The free end of a divider's adjusting screw needs an end stop that is kind to the hand. The screw is M4 and ends in a 4 mm shoulder. From that shoulder an M3 stud sticks out 4 mm, the first 0.5 mm of it a plain neck 2.7 mm in diameter. The stop goes on last, pulls up against the shoulder and is bonded.

An M4 thumb nut with a plain flat face runs up to it under finger force and must not pass. There is 15 mm of room beyond the shoulder and 9 mm around the axis. The tool is carried in pockets and handled with oily fingers, so no sharp corners or open holes at the outer end. 8,000 a year.

A ball has no corners to catch a hand or pocket. It is 7.5 mm across, cut by a flat 3 mm from its centre, which makes it 6.75 mm long.

The flat is 4.5 mm wide, so it overlaps the 4 mm shoulder and leaves a narrow ring to stop the nut. That is enough for finger force.

The hole is blind, to keep the outer end closed. It is drilled 5.6 mm deep at full diameter, where 1.15 mm of metal is left; the point of a 118° drill goes 0.75 mm further and leaves 0.4 mm, which still closes the end and carries no load. It is tapped M3 to 4.8 mm, so the 4 mm stud can't bottom before the ball seats. A mouth 3.1 mm wide and 0.6 mm deep clears the stud's neck, and the flat then pulls up on the shoulder. Just over 3 mm of thread engages.

It is form-turned from 11SMnPb30 bar; the parting blade rounds the back. Black oxide finishes it.

The model, in CadQuery:

```python
"""Ball. End stop of the nut, tapped blind from its flat at z = 0."""

import cadquery as cq

STUD = 3
STUD_DRILL = 2.5
BALL_D, BALL_FLAT = 7.5, 3  # BALL_FLAT: centre to seat face
BALL_TAP, BALL_DRILL = 4.8, 5.6  # depths of thread and hole
MOUTH_D, MOUTH_L = 3.1, 0.6  # clears the screw's neck, so that the ball seats on the shoulder

ball = (
    cq.Workplane("XY", origin=(0, 0, BALL_FLAT))
    .sphere(BALL_D / 2)
    .intersect(cq.Workplane("XY").box(2 * BALL_D, 2 * BALL_D, 2 * BALL_D, centered=(True, True, False)))
    .cut(cq.Workplane("XY").circle(MOUTH_D / 2).extrude(MOUTH_L))
    .cut(cq.Workplane("XY").circle(STUD / 2).extrude(BALL_TAP))
    .cut(cq.Workplane("XY").circle(STUD_DRILL / 2).extrude(BALL_DRILL))
)

result = ball
```
